A screw holds down a transformer's right-hand high-voltage coil through this insulating block, in a corner crowded with copper.

Datum: coil axis and coil top; sizes in mm.

1. The block sits 40° from the front, toward the middle phase. The M12 screw is at radius 225 and presses 2.2 kN through a steel disc, 18 diameter and 5 thick.
2. The coil spans radius 205 to 246. A silicone pad lies on it under the screw, 20 × 44, 6.6 thick when squeezed, with a 4.6 hole in its middle.
3. A thin tube, radius 187 to 190, stands 18 above the coil and must never be pressed.
4. Copper leads behind reach 145 in front of the coil's mid-plane.
5. A copper bar crosses 71 up, with a 28 wide slot for the screw.
6. The block must not wander. 120 °C; 300 a year.

The block stands between an earthed screw and a 10 kV coil, so I cast it in epoxy, under vacuum to keep voids out.

The body is 64 mm wide, from 6.6 mm up, on the pad, to 48 mm, and reaches out to radius 258 mm. Its back is cut off along a plane 148 mm in front of the coil's mid-plane, which leaves 3 mm to the leads. A 34 mm boss rises to 68 mm, 3 mm under the bar. Its recess, 19 mm wide and 10 mm deep, holds the steel disc, which puts 2,200 / 254 = 8.7 MPa on the resin.

A slot that reaches 23 mm up clears the tube's top by 5 mm, so the screw never loads it. A tab hangs 12 mm into the gap between tube and coil and keeps the block from moving out; only the half away from the leads is there. Friction keeps the block from moving in, onto the tube, and from sliding round the coil: even at 0.1, the screw's 2,200 N gives 220 N, and the block weighs about 3 N. If it did slip round, the screw's end, 12 mm wide and 5 mm down in the recess, would stop it after (19 − 12) / 2 = 3.5 mm, still short of the leads. A 5 mm pip grips the pad's hole.

CAD program (FreeCAD, mm):

```python
"""Lead block C."""

import FreeCAD as App
import Part
from FreeCAD import Vector
from math import cos, radians, sin

COIL_1 = 1070
BARRIER_R, BARRIER_T, BARRIER_TOP = 187, 3, 1088
HV_IN = 205
BLOCK_AT = 40
BLOCK_W = 64
BLOCK_OUT = 258
PAD_T = 6.6
PIP_D = 5
PIP_H = 4
TOP_BLOCK_H = 48
BOSS_D = 34
BOSS_H = 20
SEAT_D = 18
SEAT_DEPTH = 10
BLOCK_R = 2
SEAT_PLAY = 1
TAB_H, TAB_W, TAB_IN, TAB_PLAY = 12, 40, 175, 1
BARRIER_PLAY, BARRIER_END = 0.4, 5  # round the barrier, which is thin and gives, and over it, so that the screws never bear on it
LEAD_BLOCK_BACK = 148  # in front of the coil's mid-plane
SCREW_R = 225
UP = Vector(0, 0, 1)
DOWN = Vector(0, 0, -1)
REAR = Vector(0, 1, 0)


def ring(r0, r1, z0, z1):
    outer = Part.makeCylinder(r1, z1 - z0, Vector(0, 0, z0))
    return outer.cut(Part.makeCylinder(r0, z1 - z0, Vector(0, 0, z0)))


def radial_box(r0, r1, width, z0, z1):
    return Part.makeBox(r1 - r0, width, z1 - z0, Vector(r0, -width / 2, z0))


def tabs():
    """One tab lies between the barrier and the HV coil. A lead block has only half of it."""
    whole = ring(BARRIER_R + BARRIER_T + BARRIER_PLAY, HV_IN - TAB_PLAY, -TAB_H, PAD_T)
    half = Part.makeBox(HV_IN, TAB_W / 2, PAD_T + TAB_H, Vector(0, -TAB_W / 2, -TAB_H))
    return whole.common(half)


def top_block(start, tab, pips):
    """From start outward, with that tab, a slot for the barrier, pips for its pads and a boss for its screw."""
    block = radial_box(start, BLOCK_OUT, BLOCK_W, PAD_T, TOP_BLOCK_H)
    upright = [e for e in block.Edges if e.BoundBox.ZLength > 1]
    block = block.makeFillet(BLOCK_R, upright)
    block = block.cut(ring(BARRIER_R - TAB_PLAY, BARRIER_R + BARRIER_T + BARRIER_PLAY,
                           0, BARRIER_TOP - COIL_1 + BARRIER_END))
    added = [tab]
    for r in pips:
        added.append(Part.makeCylinder(PIP_D / 2, PIP_H, Vector(r, 0, PAD_T), DOWN))
    added.append(Part.makeCylinder(BOSS_D / 2, BOSS_H, Vector(SCREW_R, 0, TOP_BLOCK_H), UP))
    block = block.multiFuse(added).removeSplitter()
    seat = Part.makeCylinder((SEAT_D + SEAT_PLAY) / 2, SEAT_DEPTH,
                             Vector(SCREW_R, 0, TOP_BLOCK_H + BOSS_H), DOWN)
    return block.cut(seat)


def make_lead_block_a():
    """An upper block that is cut away behind for the coil's leads. It bears on the HV coil only, by one pad under its screw"""
    body = top_block(TAB_IN, tabs(), [SCREW_R])
    kept = Part.makeBox(200, 400, 200, Vector(LEAD_BLOCK_BACK, -200, -50))
    kept.rotate(Vector(0, 0, 0), UP, -BLOCK_AT)
    return body.common(kept).removeSplitter()


def make_lead_block_c():
    return make_lead_block_a().mirror(Vector(0, 0, 0), REAR)


result = make_lead_block_c()
Part.show(result)
```
